Fitters reach the terminals in a robot's elbow box through this removable side, which must close it to IP40. The opening is 158 mm long between two end walls and 169 high, from the box's underside to the underside of its top sheet. At the bottom a 24 mm lip stands 2 mm inside the outer face, with M4 nuts at height 14, at -27, -5 and 45 from the middle, plus being to the left as seen from outside. The top sheet has 4.5 mm holes at ±50, 14 mm in from the outer face; their screws come from above. The part needs a point for an earth lead. Yearly need: 400.

A flat plate could close the side, but the top sheet's screws need something to hold. So I bend a 22 mm lip along the upper edge and press two M4 clinch nuts into it; screws through the top then pull the joint shut. One bend in 2 mm DC01, cut by laser, is all it takes.

The length is 157.4, which leaves 0.3 mm at each end wall, inside what IP40 allows. The 169 mm height puts the lip directly under the top sheet. Three 4.5 mm holes near the lower edge meet the nuts of the box's lip. A 4 mm hole at height 100 takes a pressed earth stud, with the paint masked round it.

The part in CadQuery (millimetres):

```python
"""Box lid."""

import cadquery as cq

CLEAR = {3: 3.4, 4: 4.5, 5: 5.5, 6: 6.6, 8: 9, 10: 11, 14: 15}

SHEET = 2
BEND_R = 2
CLINCH_HOLE = 5.4

BOX_L = 162
BOX_D = 90
BOX_H = 171
GAP = 0.3
LID_LENGTH = BOX_L - 2 * (SHEET + GAP)
LIP_SCREWS = [(-27, 14), (-5, 14), (45, 14)]
LID_SCREWS, LID_LIP = [(-50, BOX_D / 2 - 14), (50, BOX_D / 2 - 14)], 22
LID_STUD = (45, 100)
STUD = 4


def angle(leg, other, y, z, length):
    """One square bend along x: its outer corner at y, z, its legs towards -y and -z."""
    bend = SHEET + BEND_R
    return (
        cq.Workplane("YZ")
        .moveTo(y - leg, z)
        .lineTo(y - bend, z)
        .tangentArcPoint((y, z - bend), relative=False)
        .lineTo(y, z - other)
        .lineTo(y - SHEET, z - other)
        .lineTo(y - SHEET, z - bend)
        .tangentArcPoint((y - bend, z - SHEET), relative=False)
        .lineTo(y - leg, z - SHEET)
        .close()
        .extrude(length / 2, both=True)
    )


def punches(face, spots, d, depth):
    return face.pushPoints(spots).circle(d / 2).extrude(depth)


far = cq.Workplane("XZ", origin=(0, BOX_D / 2, 0))
top = cq.Workplane("XY", origin=(0, 0, BOX_H - SHEET))

lid = (
    angle(LID_LIP, BOX_H - SHEET, BOX_D / 2, BOX_H - SHEET, LID_LENGTH)
    .cut(punches(far, LIP_SCREWS, CLEAR[4], SHEET))
    .cut(punches(far, [LID_STUD], STUD, SHEET))
    .cut(punches(top, LID_SCREWS, CLINCH_HOLE, -SHEET))
)

result = lid
```
